A measuring machine's beam has a lower face that slopes down by 15° toward the rear, and this saddle seats it on the flat top of a leg that ends 4 mm inboard of the saddle's centre plane. With x outward from that plane, y rearward and z up from the leg's top (mm), the beam's face passes through y = 77, z = 97 and takes M8 screws square to it at x = 21, y = 62 and 183, and an 8 mm diamond pin at x = 0, y = 120, free along x; the leg has M8 threads at x = −21, y = 35 and 205, and 8 mm pins at x = −21, y = 70 (round) and 170 (a diamond pin, free along y). It carries up to 950 N down, 250 N sideways and 2 kN along y, also holds a cable tie on its rear (two M4, 58 mm apart) and a cover stay on its outer side (M5 at y = 110, z = 30), and is needed 60 times a year.

The saddle turns a level seat into a 15° one and lets both sets of screws be reached. It is a solid wedge milled from 6061, since at these loads a block is stiffer than needed and needs no tooling.

It is 70 mm wide, so it overhangs the leg by 39 mm. The beam's screws stand in that overhang and are driven from below, past the leg. The leg's screws go in from above, before the beam is fitted. All the heads lie in 14 mm holes: the leg's screws seat 40 mm above the leg, and the beam's 33 mm from its face.

The holes for the leg's pins are 8.02 mm, an easy fit over pins pressed into the leg. The rear one is a diamond pin, since two round pins would jam unless the holes' distances agreed within about 0.01 mm. The beam's own pin is pressed into a 7.98 mm hole in the sloping face. It too is a diamond pin, with its lands up and down the slope, because a round pin in the saddle on the leg's other side already fixes the beam along x. Behind the beam seat the wedge drops to 35 mm, and that rear face takes the cable tie.

The part in CadQuery (millimetres):

```python
"""Outer saddle."""

import math
import cadquery as cq

RIB_X = 58
DOWEL_L = 20
DOWEL_TIGHT = 7.98
DOWEL_EASY = 8.02
SADDLE_DOWELS_Y = (70, 170)
SADDLE_DOWEL_S = -45
LEG_Z = 150
LEG_H = 970
SADDLE_X, SADDLE_W, SADDLE_Y, SADDLE_BOLTS_Y, SADDLE_SEAT = 79, 70, (5, 272), (35, 205), 40
BEAM_BOLT_X, BEAM_BOLTS_S, BEAM_BOLT_SEAT = 100, (15, -110), 33
PANEL_SCREWS = [(-165, 22), (230, 22), (110, 1150)]
BEAM_Y = 108
BEAM_Z = 1333
BEAM_R = 120
LOWER = 255
BRIDGE_SCREW = 29
PITCH = {2: 0.4, 3: 0.5, 4: 0.7, 5: 0.8, 6: 1, 8: 1.25, 10: 1.5}
CLEAR = {3: 3.4, 4: 4.5, 5: 5.5, 6: 6.6, 8: 9, 10: 11}


def tan(degrees):
    return math.tan(math.radians(degrees))


def across(angle):
    """The middle of one of the beam's faces, in the beam's cross-section."""
    a = math.radians(angle)
    return BEAM_Y + BEAM_R * math.cos(a), BEAM_Z + BEAM_R * math.sin(a)


def under_beam(y):
    """Height of the beam's lower face over the machine's table, which lies 1120 below the leg's top."""
    y0, z0 = across(LOWER)
    return z0 - (y - y0) * tan(270 - LOWER)


def holes(plane, points, d, z0, z1):
    """Cylinders to cut, on a plane whose normal points into the saddle."""
    return cq.Workplane(plane).workplane(offset=z0).pushPoints(points).circle(d / 2).extrude(z1 - z0)


def tapped(plane, points, d, depth):
    """Blind threads into a face, with the tap drill two pitches deeper."""
    drill = round(d - PITCH[d] + 0.01, 1)
    return holes(plane, points, d, 0, depth).union(holes(plane, points, drill, 0, depth + 2 * PITCH[d]))


def blind(plane, points, d, depth):
    """Plain holes into a face, with the drill's point."""
    drill = (
        cq.Workplane("XZ")
        .polyline([(0, 0), (d / 2, 0), (d / 2, depth), (0, depth + 0.3 * d)])
        .close()
        .revolve(360, (0, 0), (0, 1))
        .val()
    )
    return cq.Workplane(plane).pushPoints(points).eachpoint(lambda loc: drill.moved(loc), True)


base, (y0, y1), heel = LEG_Z + LEG_H, SADDLE_Y, 235
rib_x = RIB_X - SADDLE_X
bolt_x = BEAM_BOLT_X - SADDLE_X

# Planes on the saddle's faces, with normals into the saddle
beam_y, beam_z = across(LOWER)
bottom = cq.Plane.XY()
top = cq.Plane(
    origin=(0, beam_y, beam_z - base),
    xDir=(1, 0, 0),
    normal=(0, math.cos(math.radians(LOWER)), math.sin(math.radians(LOWER))),
)
saddle_tie = cq.Plane(origin=(0, y1, SADDLE_SEAT / 2), xDir=(1, 0, 0), normal=(0, -1, 0))
stay_y, stay_z = PANEL_SCREWS[2]
shell_stay = cq.Plane(origin=(SADDLE_W / 2, stay_y, stay_z - base), xDir=(0, 1, 0), normal=(-1, 0, 0))

wedge = (
    cq.Workplane("YZ")
    .polyline([
        (y0, 0),
        (y1, 0),
        (y1, SADDLE_SEAT - 5),
        (heel, under_beam(heel) - base),
        (y0, under_beam(y0) - base),
    ])
    .close()
    .extrude(SADDLE_W / 2, both=True)
    .edges("|X")
    .filter(lambda e: abs(e.Center().y - heel) > 1)
    .fillet(2)
)

down = [(rib_x, y) for y in SADDLE_BOLTS_Y]
up = [(bolt_x, s) for s in BEAM_BOLTS_S]
for plane, points, seat_at in ((bottom, down, SADDLE_SEAT), (top, up, BEAM_BOLT_SEAT)):
    wedge = wedge.cut(holes(plane, points, CLEAR[8], 0, seat_at))
    wedge = wedge.cut(holes(plane, points, 14, seat_at, 130))

wedge = (
    wedge
    .cut(blind(bottom, [(rib_x, y) for y in SADDLE_DOWELS_Y], DOWEL_EASY, DOWEL_L / 2 + 2))
    .cut(blind(top, [(0, SADDLE_DOWEL_S)], DOWEL_TIGHT, DOWEL_L / 2))
    .cut(tapped(saddle_tie, [(-BRIDGE_SCREW, 0), (BRIDGE_SCREW, 0)], 4, 10))
    .cut(tapped(shell_stay, [(0, 0)], 5, 12))
)

result = wedge
```
